The user tilts a microscope by hand, and it must stay where it is put. This piece is the moving half of its hinge; the fixed half is a 30 mm square post.

- Datum: the hinge axis, an M6 bolt through the post. Springs clamp the joint with 1,300 N.
- The post leans 8° toward the object. Along the face that this piece rubs on runs an open slot 8 mm wide, centred on the axis.
- The microscope looks down at 15 to 41°, and positive stops are wanted at both ends.
- The microscope's saddle lies on a face 27 mm above the axis, parallel to the line of sight, with M5 screws at ±25 mm along it.
- The microscope weighs about 1.6 kg and turns the joint with about 1 N m at worst.
- Dry room; five a year.

Friction has to beat 1 N m. With a coefficient of 0.15 and a mean rubbing radius of about 12 mm, 1,300 N holds 0.15 x 1,300 x 0.012 = 2.3 N m, so plain faces will do and no locking lever is needed.

The piece is milled from 6061 aluminium, 64 x 47 x 10 mm. The bolt's bore is 6.1 mm, a close fit, since play here would shake the picture. Two M5 threads, 14 mm deep in the upper edge, take the saddle.

The post's slot provides both stops. A 4 mm pin pressed into the rubbing face can move 2 mm either way in the 8 mm slot. Set 8.9 mm from the axis, it allows ±13°, because 2/8.9 is the sine of 13°. The pin's hole lies at x 3.0, z -8.4, which centres that range on 28°. It is blind, and takes half of the 12 mm pin.

CAD program (build123d, mm):

```python
"""Tilt plate."""

import math
from build123d import *

UP = (0, 0, 1)
DOWN = (0, 0, -1)
FAR = (0, 1, 0)
NEAR = (0, -1, 0)
ORIGIN = (0, 0, 0)
CUT = Mode.SUBTRACT
STANDING = (Align.CENTER, Align.CENTER, Align.MIN)


def pm(half, middle=0):
    return (middle - half, middle + half)


def grid(*axes):
    xs, ys, zs = (a if isinstance(a, tuple) else (a,) for a in axes)
    return [(x, y, z) for x in xs for y in ys for z in zs]


PITCH = {2: 0.4, 2.5: 0.45, 3: 0.5, 4: 0.7, 5: 0.8, 6: 1, 8: 1.25, 12: 1.75}
TAP_DRILL = {2: 1.6, 2.5: 2.05, 3: 2.5, 4: 3.3, 5: 4.2, 6: 5, 8: 6.8, 12: 10.2}
DOWEL_D, DOWEL_L = 4, 12
TIGHT = -0.01
POST_LEAN = 8
POST_SLOT = ((4, 15), (4, 12.5), (8, 12.5), (8, 10), (4, 6))  # half of a slot of the 30 x 30, slot 8 profile
PIVOT_BORE = 6.1
TILT_RANGE = (15, 41)
TILT_PIN_R = (POST_SLOT[0][0] - DOWEL_D / 2) / math.sin(math.radians(TILT_RANGE[1] - TILT_RANGE[0]) / 2)
TILT_PIN_AT = Rot(0, POST_LEAN - sum(TILT_RANGE) / 2, 0) * Pos(0, 0, -TILT_PIN_R)  # it stops in the post's slot
TILT_L, TILT_T, TILT_Z, TILT_SCREW_X = 64, 10, (-20, 27), pm(25)


def block(xs, ys, zs, r=0, about=Axis.Z, mode=Mode.ADD):
    """A box between limits, its edges along one axis rounded."""
    with BuildPart(mode=Mode.PRIVATE) as box:
        with Locations(tuple(sum(limits) / 2 for limits in (xs, ys, zs))):
            Box(*(abs(b - a) for a, b in (xs, ys, zs)))
        if r:
            fillet(box.edges().filter_by(about), r)
    add(box.part, mode=mode)


def facing(point, way):
    return Plane(point, z_dir=way).location


def pegs(d, length, points=(ORIGIN,), way=UP, mode=Mode.ADD):
    with Locations(*(facing(p, way) for p in points)):
        Cylinder(d / 2, length, align=STANDING, mode=mode)


def drilled(d, depth, points, way=DOWN):
    pegs(d, depth, points, way, CUT)


def tapped(m, depth, points, way=DOWN, blind=False):
    drilled(m, depth, points, way)
    if blind:
        drilled(TAP_DRILL[m], depth + 3 * PITCH[m], points, way)


def reamed(d, depth, points, way=DOWN, blind=False):
    drilled(d, depth, points, way)
    sink(d + 0.6, d, points, way)
    if blind:
        drilled(round(d - 0.2, 1), depth + 1.5, points, way)


def sink(mouth, d, points, way):
    with Locations(*(facing(p, way) for p in points)):
        Cone(mouth / 2, d / 2, (mouth - d) / 2, align=STANDING, mode=CUT)


def spot(place, *point):
    """Where a point, given from a place on the piece, lies from the piece's origin."""
    return tuple(round(v, 3) for v in (place * Pos(*(point or ORIGIN))).position)


with BuildPart() as p:
    block(pm(TILT_L / 2), pm(TILT_T / 2), TILT_Z)
    drilled(PIVOT_BORE, TILT_T, [(0, -TILT_T / 2, 0)], FAR)
    reamed(DOWEL_D + TIGHT, DOWEL_L / 2, [spot(TILT_PIN_AT, 0, TILT_T / 2, 0)], NEAR, blind=True)
    tapped(5, 14, grid(TILT_SCREW_X, 0, TILT_Z[1]), blind=True)

result = p.part
```
